Two upright walls hang under a drone's frame. Each carries one side of three battery shelves and two landing legs. 120 a year.

Datum: mid-length as x = 0, the frame's underside as z = 0.

- Frame: four M5 bolts at x ±20 and ±64, 17 mm inboard of the wall's outer face.
- Shelves, against the inner face: M4 screws at x ±80, z -63.5, -118.5 and -173.5.
- Legs, on the outer face: M6 screws at x ±127, z -127.5 and x ±146, z -171.6.
- Load in flight: 450 N hanging from each wall.
- In a hard landing each pair of leg screws takes a twist of 71 N m in the wall's plane.
- Packs are handled past its edges, and the part is too large for the deburring drum.
- Rain and dust.

One sheet with one bend does the whole job: a wall, and a 26 mm flange under the frame. I use 2.5 mm 5052-H32, because it takes an inside radius of one thickness without cracking, which 6061-T6 would not.

The landing sets the thickness. A leg's screws are 48 mm apart, so 71 N m puts 1.5 kN on each, or 99 MPa where it bears on the sheet. In flight, 450 N hangs 16 mm from the line of the frame bolts and bends the flange to about 30 MPa.

The wall is 238 mm long at the top and 282 mm at the bottom, with ears out to x ±157 that put metal round the lower leg screws. Windows between the rows of shelf screws take out weight. All cut edges are broken on the mill, for hands and packs.

CAD program (CadQuery, mm):

```python
"""Rack side. The +y side, drawn where it hangs on the aircraft: the brief's z = 0 is z = 626.5 here, and the wall's outer face is y = 160. It carries the shelves and two legs."""

from math import atan, cos, sin, sqrt
import cadquery as cq

ARM_Z = 658
CLEAR = {2.5: 2.9, 3: 3.4, 4: 4.5, 5: 5.5, 6: 6.6}
CLAMP_H = 29
PLATE_T = 2.5
DECK_Z = ARM_Z - CLAMP_H
RACK_HALF, RACK_T, RACK_BEND_R, RACK_FLANGE, RACK_BOTTOM = 160, 2.5, 2.5, 26, 425
RACK_X, RACK_WIDE_X, RACK_FLARE = 119, 141, (512, 535)
RACK_EAR_X, RACK_EAR_Z = 158, (448, 490)  # behind the leg's lug
RACK_BOLT_X, RACK_BOLT_Y = (-64, -20, 20, 64), 143
RACK_WINDOWS = [(218, 10, 587), (218, 35, 534.5), (184, 40, 481)]
RACK_SIDE_WINDOW = (108, 16, 26, 474)
EYE_X, EYE_Z, EYE_R, EYE_W = (-100, 0, 100), 599, 7, 3
SHELF_Z = (441, 496, 551)
SHELF_SCREW_X = (-80, 80)
SHELF_SCREW_Z = 12
LEG_D = 25
LEG_TOP = (127, RACK_HALF, 499)
SKID_X = 336
LUG_BOLTS = (-48, 0)

LEG_LEAN = atan((SKID_X - LEG_TOP[0]) / (LEG_TOP[2] - LEG_D / 2))
RACK_TOP = DECK_Z - PLATE_T
LUG_HOLES = [(LEG_TOP[0] - y * sin(LEG_LEAN), LEG_TOP[2] + y * cos(LEG_LEAN)) for y in LUG_BOLTS]


def bent_edge(t, radius, height):
    """Section of the 90 degree bend and its flange, at the top of the wall."""
    y, z = RACK_HALF - radius - t, RACK_TOP - radius - t  # centre of the bend
    outer, inner = (radius + t) * sqrt(0.5), radius * sqrt(0.5)
    return (
        cq.Workplane("YZ")
        .moveTo(RACK_HALF, z)
        .threePointArc((y + outer, z + outer), (y, RACK_TOP))
        .lineTo(RACK_HALF - height, RACK_TOP)
        .lineTo(RACK_HALF - height, RACK_TOP - t)
        .lineTo(y, RACK_TOP - t)
        .threePointArc((y + inner, z + inner), (RACK_HALF - t, z))
        .close()
    )


bend = RACK_T + RACK_BEND_R
right = [(RACK_WIDE_X, RACK_BOTTOM), (RACK_EAR_X, RACK_EAR_Z[0]), (RACK_WIDE_X, RACK_EAR_Z[1]),
         (RACK_WIDE_X, RACK_FLARE[0]), (RACK_X, RACK_FLARE[1]), (RACK_X, RACK_TOP - bend)]
side_x, side_w, side_h, side_z = RACK_SIDE_WINDOW

side = (
    cq.Workplane("XZ", origin=(0, RACK_HALF, 0))
    .polyline([*right, *((-x, z) for x, z in reversed(right))])
    .close()
    .extrude(RACK_T)
    .edges("|Y and <Z")
    .fillet(4)
    .edges("|Y")
    .filter(lambda e: RACK_BOTTOM + 10 < e.Center().z < RACK_FLARE[1] + 10)
    .fillet(10)
)

windows = [(0, z, width, height) for width, height, z in RACK_WINDOWS]
windows += [(s * side_x, side_z, side_w, side_h) for s in (-1, 1)]
for x, z, width, height in windows:
    side = side.cut(
        cq.Workplane("XZ", origin=(x, RACK_HALF, z))
        .rect(width, height)
        .extrude(RACK_T)
        .edges("|Y")
        .fillet(3)
    )

eye_out, eye_in = EYE_R + EYE_W / 2, EYE_R - EYE_W / 2
for x in EYE_X:
    side = side.cut(
        cq.Workplane("XZ", origin=(x, RACK_HALF, EYE_Z))
        .moveTo(-eye_out, 0)
        .threePointArc((0, eye_out), (eye_out, 0))
        .threePointArc((EYE_R, -EYE_W / 2), (eye_in, 0))
        .threePointArc((0, eye_in), (-eye_in, 0))
        .threePointArc((-EYE_R, -EYE_W / 2), (-eye_out, 0))
        .close()
        .extrude(RACK_T)
    )

shelf_screws = (
    cq.Workplane("XZ", origin=(0, RACK_HALF, 0))
    .pushPoints([(x, z + SHELF_SCREW_Z) for x in SHELF_SCREW_X for z in SHELF_Z])
    .circle(CLEAR[4] / 2)
    .extrude(RACK_T)
)
lug_bolts = (
    cq.Workplane("XZ", origin=(0, RACK_HALF, 0))
    .pushPoints([(s * x, z) for s in (-1, 1) for x, z in LUG_HOLES])
    .circle(CLEAR[6] / 2)
    .extrude(RACK_T)
)
rack_bolts = (
    cq.Workplane("XY", origin=(0, 0, RACK_TOP))
    .pushPoints([(x, RACK_BOLT_Y) for x in RACK_BOLT_X])
    .circle(CLEAR[5] / 2)
    .extrude(-RACK_T)
)

side = (
    side.union(bent_edge(RACK_T, RACK_BEND_R, RACK_FLANGE).extrude(RACK_X, both=True))
    .cut(shelf_screws)
    .cut(lug_bolts)
    .cut(rack_bolts)
)

result = side
```
